Between a robot's forearm and its roll gearbox we need a housing that also carries the gearbox's input shaft. Distances run forward from the forearm's nose face, on the roll axis.

The nose has a 72 mm bore, 6 deep, four 6.6 mm holes at 45° on a 104 circle, and a 6 mm dowel standing 8 proud, 52 below the axis. The gearbox flange, 122 across, seats at 70; its pilot is 96 across and 26 long with an O-ring, and it has 12 M5 screws on a 110 circle. Two bearings 30 x 42 x 7 sit between 8 and 29. A lip seal 35 x 47 x 7 sits from -3 to 4 and keeps the gear oil out of the forearm.

A gauge holder needs a flat 56 from the axis, on the left as one looks forward, at 36, with two M5 threads 26 apart across the axis and two 3 mm pin holes: one 5.5 behind the flat's middle and 4 above it, the other 5.5 ahead and 4 below. Oil must drain at the bottom.

Peak roll torque is 96 N m. Build 800 a year.

Almost every surface is round about one axis, so I turn the housing from 6061-T6 bar and need no pattern. The outside is 122 mm, level with the gearbox flange, which leaves a 13 mm wall round the 96 mm pilot for the M5 threads.

A spigot of 71.96 mm, 5 mm long, centres it in the nose. The bore steps from 47 for the seal to 38, which forms the bearings' rear shoulder, then 42.02 for the bearings, with a groove for a retaining ring in front of them. Ahead of that it opens to 84 and then to 96.

The 84 mm step matters at the gauge's flat. The M5 holes there are drilled about 13 mm deep, and with the pilot's 96 mm carried back they would break into the oil.

Cones lead the seal and the O-ring into their bores. The M10 drain at the bottom opens into the 84 mm room. Four M6 threads and a reamed dowel hole meet the nose.

The model, in FreeCAD:

```python
"""A4 housing. It holds the A4 reducer on the forearm's nose, with the bearings and the seal of its input.
z runs forward from the nose face on the roll axis, y points up, and x to the left, where the gauge's flat lies."""

import math
import FreeCAD as App
import Part
from FreeCAD import Vector

LEAD_IN, PLAY, SLIP = 0.5, 0.04, 0.02  # chamfer of an edge; off a pilot; a seat over its bearing
SEAL_LEAD = 20
SEAL_MOUTH = 0.35
PITCH = {3: 0.5, 4: 0.7, 5: 0.8, 6: 1, 8: 1.25, 10: 1.5, 12: 1.75, 16: 2}
POINT = 140

A4_GEAR = {"across": 122, "pilot": 96, "back": 26, "circle": 110, "count": 12}
DOWEL = 6
DOWEL_L = 16
SHORT_GAUGE = 13
NOSE_FACE = 348
NOSE_BORE = 66
NOSE_CIRCLE = 104
HOUSING_L = 70
A4_NOTCH_R = 58
A4_HOLDER_Z = 36
A4_HOLDER_T = 15
A4_HOLDER_SPOTS = ((0, -13), (0, 13))
SPRING_PIN = (3, 14)
SPRING_PIN_IN = 5
A4_HOLDER_PINS = ((-5.5, -4), (5.5, 4))
BEARINGS = {"6806": (30, 42, 7)}
SEALS = {35: (47, 7)}  # seat and width of the lip seal on each shaft
RINGS = {42: (43.2, 37.5)}  # groove and free edge of the retaining ring in a bore
RING_GROOVE = 0.8
CORD = 2


def polar(radius, angles):
    return [(radius * math.cos(math.radians(a)), radius * math.sin(math.radians(a))) for a in angles]


def circle_of(count, across):
    """Evenly spaced places that straddle the axes."""
    return polar(across / 2, [(k + 0.5) * 360 / count for k in range(count)])


def up(level, spots):
    """Placements that look along +z at that level."""
    return [App.Placement(Vector(x, y, level), App.Rotation()) for x, y in spots]


def down(level, spots):
    """Placements that look along -z at that level."""
    return [App.Placement(Vector(x, y, level), App.Rotation(Vector(1, 0, 0), 180)) for x, y in spots]


def radial(radius, z, angle, spots=((0, 0),)):
    """Placements that look outward at that angle; the spots lie on the face there, along the axis and across it."""
    x, y = polar(radius, [angle])[0]
    turn = App.Rotation(Vector(0, 0, 1), angle) * App.Rotation(Vector(0, 1, 0), 90)
    face = App.Placement(Vector(x, y, z), turn)
    return [face * App.Placement(Vector(u, v, 0), App.Rotation()) for u, v in spots]


def tan(degrees):
    return math.tan(math.radians(degrees))


def turned(profile):
    """Revolves a closed profile of (radius, height) about z."""
    points = [Vector(0, r, z) for r, z in profile]
    face = Part.Face(Part.makePolygon(points + points[:1]))
    return face.revolve(Vector(0, 0, 0), Vector(0, 0, 1), 360)


def stepped(*steps):
    """(radius, z) along (diameter, from, to) steps."""
    return [(d / 2, z) for d, a, b in steps for z in (a, b)]


def faced(d, over):
    """The metal that a round milled face takes away above it."""
    return turned([(0, 0), (d / 2, 0), (d / 2, over), (0, over)])


def hole(*steps):
    """A hole down from z = 0 with (diameter, depth) steps, the widest first, and the drill's point at its end."""
    profile, top = [(0, 0.01)], 0.01
    for d, depth in steps:
        profile += [(d / 2, top), (d / 2, -depth)]
        top = -depth
    d, deep = steps[-1]
    return turned(profile + [(0, -deep - d / 2 / tan(POINT / 2))])


def tapped(d, depth):
    """A tapped hole; depth is the thread's."""
    return hole((d, depth), (round(d - PITCH[d] + 0.01, 1), depth + 3 * PITCH[d]))


def reamed(d, depth):
    return hole((d, depth), (round(d - 0.2, 1), depth + 2))


NOSE_SPOTS = circle_of(4, NOSE_CIRCLE)
NOSE_DOWEL = polar(NOSE_CIRCLE / 2, [270])  # it clocks the housing on the nose

A4_BEARINGS = (356, 370)
A4_SEAL_X = 345
A4_BEARINGS_END = A4_BEARINGS[1] + BEARINGS["6806"][2]
HOUSING_FLAT = A4_GEAR["across"] / 2 - 1.5
HOUSING_DRAIN = 37
HOLDER_FLAT = A4_NOTCH_R + SHORT_GAUGE - A4_HOLDER_T
A4_SEAL_Z = A4_SEAL_X - NOSE_FACE
A4_SEAT_Z = A4_BEARINGS[0] - NOSE_FACE
A4_RING_Z = A4_BEARINGS_END - NOSE_FACE
A4_PILOT_Z = HOUSING_L - A4_GEAR["back"] - 1

# outside, with chamfered ends
nose_r = (NOSE_BORE + 6 - PLAY) / 2
case_r = A4_GEAR["across"] / 2
outer = [
    (nose_r - LEAD_IN, -5), (nose_r, -5 + LEAD_IN), (nose_r, 0),
    (case_r, 0), (case_r, HOUSING_L - LEAD_IN), (case_r - LEAD_IN, HOUSING_L),
]

# bores, with the ring's groove, and cones that lead in the seal and the reducer's cord
seal_r = SEALS[35][0] / 2
seal_end = A4_SEAL_Z + SEALS[35][1]
seat = BEARINGS["6806"][1] + SLIP
pilot_r = A4_GEAR["pilot"] / 2
inner = [
    (seal_r + 2 * SEAL_MOUTH, -5), (seal_r, -5 + 2 * SEAL_MOUTH / tan(SEAL_LEAD)), (seal_r, seal_end),
    *stepped(
        (38, seal_end, A4_SEAT_Z),
        (seat, A4_SEAT_Z, A4_RING_Z),
        (RINGS[42][0], A4_RING_Z, A4_RING_Z + RING_GROOVE),
        (seat, A4_RING_Z + RING_GROOVE, A4_RING_Z + 2),
        (84, A4_RING_Z + 2, A4_PILOT_Z),
    ),
    (pilot_r, A4_PILOT_Z), (pilot_r, HOUSING_L - CORD / 2 / tan(SEAL_LEAD)), (pilot_r + CORD / 2, HOUSING_L),
]

housing = turned(outer + inner[::-1])

cuts = [
    # nose screws
    (tapped(6, 13), down(0, NOSE_SPOTS)),
    # nose dowel
    (reamed(DOWEL + SLIP, DOWEL_L / 2 + 1), down(0, NOSE_DOWEL)),
    # A4 case screws
    (tapped(5, 10), up(HOUSING_L, circle_of(A4_GEAR["count"], A4_GEAR["circle"]))),
    # side flat
    (faced(44, 2), radial(HOUSING_FLAT, A4_HOLDER_Z, 180)),
    # holder face
    (faced(44, A4_GEAR["across"] / 2 - HOLDER_FLAT + 0.5), radial(HOLDER_FLAT, A4_HOLDER_Z, 0)),
    # holder screws
    (tapped(5, 10.5), radial(HOLDER_FLAT, A4_HOLDER_Z, 0, A4_HOLDER_SPOTS)),
    # holder pins
    (hole((SPRING_PIN[0], SPRING_PIN_IN + 0.3)), radial(HOLDER_FLAT, A4_HOLDER_Z, 0, A4_HOLDER_PINS)),
    # drain face
    (faced(16, 2), radial(HOUSING_FLAT, HOUSING_DRAIN, 270)),
    # drain
    (tapped(10, 16), radial(HOUSING_FLAT, HOUSING_DRAIN, 270)),
]
for tool, places in cuts:
    for place in places:
        housing = housing.cut(tool.transformed(place.toMatrix()))

result = housing
Part.show(result)
```
